A lid closes the back of a servo housing against dust and traps its two leads. The housing measures 67 × 35 mm outside and 63 × 31 mm inside, with corner columns that fill everything beyond 24.7 mm lengthwise and 9.2 mm across from the middle; each has an M3 thread, on 57 × 26 mm. In the short wall that is on the right when seen from behind, the rim has a notch 4.3 mm wide, 6.2 mm above the centre line and 2.75 mm deep, for a flat ribbon 1.3 mm thick. The other lead, 4 mm round, lies flush with the rim on the centre line. Cable ties inside that wall stand up to 0.8 mm above the rim. The lid carries no load but its screws, must stay within 4 mm behind the rim, and is opened for repairs. We need 50 a year.

Nothing loads this lid, so a 3 mm PETG plate is enough. It is printed on its outer face with the lips up, and needs no support.

Two lips, 1.2 mm thick and 1.5 mm high, run along the long walls between the corner columns. With 0.2 mm of play to the walls they place the lid and lengthen the way in for dust. Four countersunk M3 screws lie flush, so the back stays flat.

The cable ties stand up to 0.8 mm proud of the rim. A pocket 1 mm deep clears them and leaves 2 mm of plate. It is 18.4 mm wide, so it keeps between the screw columns and the plate is full thickness under the screws.

A tongue 3.9 mm wide drops 1.25 mm into the ribbon's notch. That leaves a slot of 1.5 mm for a ribbon of 1.3 mm.

CAD program (FreeCAD, mm):

```python
"""Rear cover. z = 0 is the rear face, and y runs up across the case."""

import FreeCAD as App
import Part
from FreeCAD import Vector

CASE_L, CASE_W, CASE_DEPTH = 67, 35, 82
SCREW_PITCH = (57, 26)
M3_CLEAR = 3.4
M3_SINK = 6.72
EDGE_R = 0.5
EDGE_BREAK = 0.3
WALL = 2
COLUMN_R = 3.8
LID_T, LID_RECESS, LIP_W, LIP_H = 3, 1, 1.2, 1.5
LID_AT = CASE_DEPTH - LID_T
ROOM_L, ROOM_W = CASE_L - 2 * WALL, CASE_W - 2 * WALL
PRINT_PLAY = 0.2  # a side, where two prints locate each other
CORNERS = [(sx * SCREW_PITCH[0] / 2, sy * SCREW_PITCH[1] / 2) for sx in (-1, 1) for sy in (-1, 1)]
LEAD_AT, RIBBON_Y, RIBBON_SLOT = 77, -6.2, 1.5
RIBBON_CORE = 1.3


def block(length, width, height, x, y, z):
    """Box centred on x and y that stands on z."""
    return Part.makeBox(length, width, height, Vector(x - length / 2, y - width / 2, z))


def edges_at(shape, z):
    """Edges whose centres lie at height z."""
    return [e for e in shape.Edges if abs(e.CenterOfMass.z - z) < 1e-4]


lid = block(CASE_L, CASE_W, LID_T, 0, 0, 0)
lid = lid.makeFillet(EDGE_R, edges_at(lid, LID_T / 2))
lid = lid.makeChamfer(EDGE_BREAK, edges_at(lid, 0))

# Lips that lie between the columns
lips = []
for side in (-1, 1):
    lip = block(
        SCREW_PITCH[0] - 2 * (COLUMN_R + PRINT_PLAY), LIP_W, LIP_H,
        0, side * (ROOM_W - 2 * PRINT_PLAY - LIP_W) / 2, LID_T,
    )
    lips.append(lip.makeChamfer(EDGE_BREAK, edges_at(lip, LID_T + LIP_H)))
lid = lid.multiFuse(lips)

# Room for the cable ties
recess = block(ROOM_L, SCREW_PITCH[1] - 2 * COLUMN_R, LID_RECESS, 0, 0, LID_T - LID_RECESS)
recess = recess.makeFillet(1, edges_at(recess, LID_T - LID_RECESS / 2))
lid = lid.cut(recess)

# Tongue that closes the ribbon's notch
tongue = block(
    WALL, 3 * RIBBON_CORE, LID_AT - LEAD_AT - RIBBON_SLOT / 2,
    -CASE_L / 2 + WALL / 2, -RIBBON_Y, LID_T,
)
lid = lid.fuse(tongue).removeSplitter()

for x, y in CORNERS:
    at = Vector(x, y, 0)
    hole = Part.makeCylinder(M3_CLEAR / 2, LID_T, at)
    sink = Part.makeCone(M3_SINK / 2, M3_CLEAR / 2, (M3_SINK - M3_CLEAR) / 2, at)
    lid = lid.cut(hole).cut(sink)

result = lid.removeSplitter()
Part.show(result)
```
